A 90 mm toy fighter stands on two legs while its chest is struck with up to 3 N, 34.4 mm above the floor; this is the left one, and it takes half of that. Datum is the floor, the hip's axis and the pelvis's end face. The pelvis offers a hexagonal peg, 4.6 mm across flats with corners up and down, 20 mm above the floor and 4 mm long, with crush ribs on two flats. A play station grips the foot from outside by a rounded stud, 2.2 mm long-ways, 1.7 mm high and 2 mm deep, centred 8.8 mm ahead of the hip and 2.65 mm up. The leg may reach 13.6 mm outward from the pelvis. From the inner side the knee takes a plain building peg, 3 mm across, 6.1 mm ahead of the hip and 19 mm up. A child pushes it on without tools, and it sees falls from a table. Yearly quantity: 200,000.

Half of 3 N at 34.4 mm gives 52 N mm at the sole and 22 N mm at the hip, so the leg can be a thin shell. It is ABS, injection moulded in one piece and open towards the body, so it is meant to draw sideways and needs no second half. As drawn, one spot still catches in the mould: the small bead at the rear of the foot's outer block overhangs the instep by 0.4 mm. Its round end must be carried straight inward, toward the pelvis, to the instep's face, 1.1 mm from its middle, before the leg is made. Most walls round the hollow are about 1.2 mm. But the side wall is 3.8 mm thick behind the shin's ridge and up to 4.1 mm behind the toe cap, where it will sink and cool slowly. Before the mould is cut, the hollow must follow both outward and leave 1.2 mm, also behind the small pocket in the ridge, which is 0.9 mm deep.

The hip has a 7.8 mm boss with a hexagonal socket 4.2 mm deep. That leaves 1.2 mm of wall at the corners, and the peg's ribs do the gripping. But the boss stands only 0.13 to 0.25 mm from the thigh's rear and top walls, and the mould's steel between them, 3.8 mm high, would be too thin to last. Before the mould is cut, this gap must be filled to its full depth wherever it is narrower than 0.8 mm; that makes about 3 mm of solid there, which may sink a little.

The foot's outer block reaches 10.5 mm from the pelvis. Its side wall is 1.6 mm thick, with a hole of 2.6 × 2.1 mm that tapers to 2.4 × 1.9 mm. The stud has just under 0.1 mm round it at the tightest place, and its tip passes into the hollow behind.

Knee, ankle and toes are moulded shapes that don't move.

The model below still lacks all three changes: the bead's longer end, the deeper hollow and the filled gap beside the hip's boss.

CAD program (build123d, mm):

```python
"""Left leg. x runs outward from the pelvis's end face, y backward and z up from the floor; the hip's axis is at y = 1.5."""

import math
from functools import cache
from build123d import *

WALL = 1.2
DRAFT = 1.5
PIN_DRAFT = 0.7
PEG_D = 3.0  # the plain building peg that the knee takes
LEAD_IN = 0.3
HIP = (1.5, 20.0)
HIP_KEY = 4.6
TOE = [(-22, -2), (-14, -2), (-14, 6.1), (-20.1, 6.1, 1.7)]
TOE_CAP = [(-19.5, -2), (-9, -2), (-9, 7.2), (-13.8, 10.2), (-16.5, 8.9)]
TOE_CAP_BEVELS = [((-0.96, 0.27), 2.4, 2.3), ((-0.2, 0.98), 2.2, 2)]
INSTEP = [(-13.6, -2), (0.6, -2), (0.6, 3), (-12.6, 9.6)]
SHIN = [(-7, 15), (-3.2, 7.6), (-4.8, 5.4), (-4.8, 0.9), (7.2, 0.9, 1), (8.4, -2), (11.5, -2), (11.7, 3, 4), (9.4, 6.3, 3), (6.3, 7.6, 1), (4.8, 11, 4), (5.1, 15)]
THIGH = [(5, 13.5), (7.2, 19, 4), (6, 24.5, 3), (-1, 26, 4), (-9.4, 25.8, 2), (-12, 20.6, 8), (-11.5, 15.2, 3.5), (-8.6, 12.8, 1.6)]
SHIN_RIDGE = [(-4.4, 14), (-1.2, 7.6), (-2.4, 5), (-1, 2), (9, 1.2), (10.2, 3), (8.2, 5.8), (5.4, 7, 1), (3.9, 11, 4), (4.2, 14)]
SHIN_POCKET = [(0.6, 12.8), (1.9, 9), (3.1, 9.8), (2.9, 12.8)]
TOE_W, TOE_CAP_W, INSTEP_W, SHIN_W, SHIN_RIDGE_W, THIGH_W, FOOT_BLOCK_W = 5.4, 7.95, 7.8, 6.1, 7.6, 5.4, 10.5
LEG_ROOM = [(-20.3, 1.2), (0.4, 1.2), (1.6, 2.1), (7.8, 2.1), (8.9, 1.2), (10.3, 1.2), (10.4, 2.8, 3), (8.6, 5.3, 2), (5.4, 6.7, 2), (3.6, 10.8, 4),
            (3.8, 14, 4), (5.9, 19.2, 3), (4.9, 23.5, 2), (-1.2, 24.7, 3), (-8.5, 24.5, 1), (-10.7, 20.4, 7), (-10.3, 15.8, 3), (-8.1, 14.2), (-5.1, 14.4),
            (-1.6, 7.4), (-4.2, 4.2), (-13.7, 9), (-15, 8.3, 2), (-16.4, 4.9), (-19.3, 4.9, 0.6)]
LEG_ROOM_W = 3.8
INSTEP_ROOM = [(-14, 1.5), (-1.2, 1.5), (-1.2, 3), (-5, 3.9), (-12.6, 7.7)]
FOOT_BLOCK, FOOT_BEVELS = (-13.4, -3.4, -2, 5.3), [((-1, 0), 3.6, 1.5), ((1, 0), 1.9, 1.5)]
FOOT_BLOCK_ROOM = (-10.6, -5.4, 1.6, 3.6)
STATION_HOLE = (-8.6, -6, 1.6, 3.7)  # the battle station takes hold here
ANKLE, ANKLE_D, ANKLE_W = (2.6, 4.7), 9.0, 10.1
KNEE, KNEE_D, KNEE_W = (-4.6, 19), 9.0, 7.0
FOOT_TAB = [(-9.8, 0.1), (-0.6, 0.1), (-1.6, 1.45), (-8.8, 1.45)]


def side(x=0.0):
    """Sketch plane for (y, z) outlines; heights run along x."""
    return Plane.YZ.offset(x)


def rect(u0, u1, v0, v1):
    return [(u0, v0), (u1, v0), (u1, v1), (u0, v1)]


def inset(outline, by):
    """The outline, anticlockwise, with each side moved inward."""
    if sum(a[0] * b[1] - b[0] * a[1] for a, b in zip(outline, [*outline[1:], outline[0]])) < 0:
        outline = outline[::-1]
    corners = [Vector(*p[:2]) for p in outline]
    inward = [Vector(0, 0, 1).cross(b - a).normalized() for a, b in zip(corners, [*corners[1:], corners[0]])]
    moved = [p + (inward[k - 1] + inward[k]) * (by / (1 + inward[k - 1].dot(inward[k]))) for k, p in enumerate(corners)]
    return [(p.X, p.Y, *q[2:]) for p, q in zip(moved, outline)]


def drafted_rims(outline, shrink, corner):
    """Root and tip of a drafted outline, with concentric round corners. A point's third number is its own radius."""
    around = zip([outline[-1], *outline], outline, [*outline[1:], outline[0]])
    outline = [b for a, b, c in around if abs((b[0] - a[0]) * (c[1] - b[1]) - (b[1] - a[1]) * (c[0] - b[0])) > 1e-6]
    levels = [[Vector(*p[:2]) for p in inset(outline, by)] for by in (0, shrink)]
    wanted = [p[2] if len(p) > 2 else corner for p in inset(outline, 0)]
    count, root = len(wanted), levels[0]
    ways = [(root[(k + 1) % count] - root[k]).normalized() for k in range(count)]
    turns = [math.atan2(ways[k - 1].cross(ways[k]).Z, ways[k - 1].dot(ways[k])) for k in range(count)]
    reach = [abs(math.tan(t / 2)) for t in turns]
    rims = []
    for by, points in zip((0, shrink), levels):
        arcs = []
        for k, p in enumerate(points):
            radius = wanted[k] + (shrink - by if turns[k] > 0 else by)
            start, end = p - ways[k - 1] * (radius * reach[k]), p + ways[k] * (radius * reach[k])
            arcs.append((start, ways[k - 1], end))
        edges = []
        for k, (start, way, end) in enumerate(arcs):
            edges += [Edge.make_tangent_arc(start, way, end), Edge.make_line(end, arcs[(k + 1) % count][0])]
        rims.append(Wire(edges))
    return rims


def pad(plane, outline, root, tip, corner=0.5, edge=0.0, draft=DRAFT):
    """A drafted extrusion that narrows from the height root to the height tip, where its edge is rounded."""
    rims = drafted_rims(outline, abs(tip - root) * math.tan(math.radians(draft)), corner)
    solid = Solid.make_loft([Pos(Z=height) * rim for height, rim in zip((root, tip), rims)], ruled=True)
    if edge:
        solid = solid.fillet(edge, solid.faces().sort_by(Axis.Z)[-1 if tip > root else 0].edges())
    return solid.transform_shape(plane.reverse_transform)


def prism(plane, outline, start, end):
    """A straight extrusion with sharp corners."""
    with BuildPart() as part:
        with BuildSketch(plane.offset(start)) as sketch:
            Polygon(*(p[:2] for p in inset(outline, 0)), align=None)
        extrude(sketch.sketch, end - start, dir=plane.z_dir)
    return part.part


def turned(plane, at, profile):
    """A round body about the plane's normal, from (radius, height) points; a third number rounds that corner."""
    with BuildPart() as part:
        with BuildSketch(Plane.XZ) as sketch:
            Polygon(*inset([(0, profile[0][1]), *(p[:2] for p in profile), (0, profile[-1][1])], 0), align=None)
            for r, h, radius in (p for p in profile if len(p) > 2):
                fillet(sketch.vertices().sort_by_distance((r, h))[0], radius)
        revolve(sketch.sketch, Axis.Z)
    return part.part.transform_shape(Plane(plane.location * Pos(*at)).reverse_transform)


def post(plane, at, d, root, tip, draft=PIN_DRAFT):
    """A round boss or core pin, d across at its root."""
    return turned(plane, at, [(d / 2, root), (d / 2 - abs(tip - root) * math.tan(math.radians(draft)), tip)])


def socket(plane, at, d, mouth, floor):
    """The room for a peg, with a lead-in at its mouth."""
    step = math.copysign(LEAD_IN, floor - mouth)
    return turned(plane, at, [(d / 2 + LEAD_IN, mouth), (d / 2, mouth + step), (d / 2, floor)])


def block(plane, outline, root, tip, bevels, edge=0.5, wall=0.0):
    """A drafted block with round edges; a bevel (way, across, down) cuts its tip on that side. With wall, the room inside it."""
    top = inset(outline, (tip - root) * math.tan(math.radians(DRAFT)))
    body = hull([(*p, root) for p in outline] + [(*p, tip) for p in top])
    for way, across, down in bevels:
        way = Vector(way)
        reach = max(way.dot(Vector(p)) for p in top)
        body = body.split(Plane(way * (reach - across) + (0, 0, tip), z_dir=way * down + (0, 0, across)), Keep.BOTTOM)
    body = softened(body, edge, wall) if wall else body.fillet(edge, [e for e in body.edges() if e.center().Z > root + 0.1])
    return body.transform_shape(plane.reverse_transform)


def softened(body, edge, wall=0.0):
    """A convex body with all its edges rounded; with wall, the room inside it."""
    kernel = body
    for face in body.faces():
        way = face.normal_at()
        kernel = kernel.split(Plane(face.center() - way * (wall or edge), z_dir=way), Keep.BOTTOM)
    return kernel if wall else kernel.offset_3d(None, edge, kind=Kind.ARC)


def bead(start, end, d):
    """A half-buried rib with round ends."""
    start, end = Vector(start), Vector(end)
    length = (end - start).length
    with BuildPart() as part:
        with BuildSketch(Plane.XZ) as sketch:
            with Locations((0, length / 2)):
                SlotCenterToCenter(length, d, rotation=90)
            split(sketch.sketch, Plane.YZ)
        revolve(sketch.sketch, Axis.Z)
    return part.part.transform_shape(Plane(start, z_dir=end - start).reverse_transform)


def hexagon(at, flats):
    """The hexagonal peg's outline, with corners up and down."""
    radius = flats / math.sqrt(3)
    return [(at[0] + radius * math.sin(math.radians(a)), at[1] + radius * math.cos(math.radians(a))) for a in range(0, 360, 60)]


def dished_disc(plane, at, d, root, tip):
    """A cone with a shallow round recess in its face."""
    r = d / 2
    return turned(plane, at, [(r, root), (r - 0.1, tip - 1.7, 0.5), (0.64 * r, tip, 0.3), (0.5 * r, tip, 0.2), (0.44 * r, tip - 0.5)])


def hull(points):
    return ConvexPolyhedron(points, mode=Mode.PRIVATE).solid()


@cache
def make_left_leg():
    wall = side()
    with BuildPart() as leg:
        add(pad(wall, TOE, -1, TOE_W, 1.1, 1))
        add(block(wall, TOE_CAP, -1, TOE_CAP_W, TOE_CAP_BEVELS, 0.7))
        add(pad(wall, INSTEP, -1, INSTEP_W, 1.1, 1, 2))
        add(pad(wall, SHIN, -1, SHIN_W, 0.5, 0.4, 1))
        add(pad(wall, THIGH, -1, THIGH_W, 1.6, 1.5, 1))
        add(pad(wall, SHIN_RIDGE, SHIN_W - 1, SHIN_RIDGE_W, 0.6, 0.5, 8))
        add(block(wall, rect(*FOOT_BLOCK), -1, FOOT_BLOCK_W, FOOT_BEVELS, 1.3))
        add(bead((FOOT_BLOCK_W - 1.6, -5.4, 2.1), (FOOT_BLOCK_W - 1.6, -4.7, 2.1), 2.9))
        add(dished_disc(wall, ANKLE, ANKLE_D, -1, ANKLE_W))
        add(dished_disc(wall, KNEE, KNEE_D, THIGH_W - 1, KNEE_W))
        split(bisect_by=wall)
        split(bisect_by=Plane.XY.rotated((0, -0.6, 0)))  # the sole
        add(pad(wall, SHIN_POCKET, SHIN_RIDGE_W + 0.1, SHIN_RIDGE_W - 0.9, 0.2, draft=10), mode=Mode.SUBTRACT)
        add(pad(wall, LEG_ROOM, -0.1, LEG_ROOM_W, 0.3, draft=1), mode=Mode.SUBTRACT)
        add(pad(wall, INSTEP_ROOM, LEG_ROOM_W - 1, INSTEP_W - WALL, 0.2, draft=1), mode=Mode.SUBTRACT)
        add(pad(wall, rect(*FOOT_BLOCK_ROOM), LEG_ROOM_W - 1, FOOT_BLOCK_W - 1.6, 0.3, draft=0.6), mode=Mode.SUBTRACT)
        add(post(wall, ANKLE, 4.6, LEG_ROOM_W - 1, ANKLE_W - 2, 2), mode=Mode.SUBTRACT)
        add(pad(wall, rect(*STATION_HOLE), FOOT_BLOCK_W + 0.2, FOOT_BLOCK_W - 2, 0.4, draft=3), mode=Mode.SUBTRACT)
        add(pad(wall, FOOT_TAB, LEG_ROOM_W + 0.2, -1.3, 0.2, draft=0.5))
        add(post(wall, KNEE, 5.2, LEG_ROOM_W + 0.5, 0.4))
        add(socket(wall, KNEE, PEG_D, 0.4, THIGH_W - 0.6), mode=Mode.SUBTRACT)
        add(post(wall, HIP, HIP_KEY + 3.2, LEG_ROOM_W + 0.5, 0))
        add(prism(wall, hexagon(HIP, HIP_KEY), 0, THIGH_W - WALL), mode=Mode.SUBTRACT)
    return leg.part


result = make_left_leg()
```
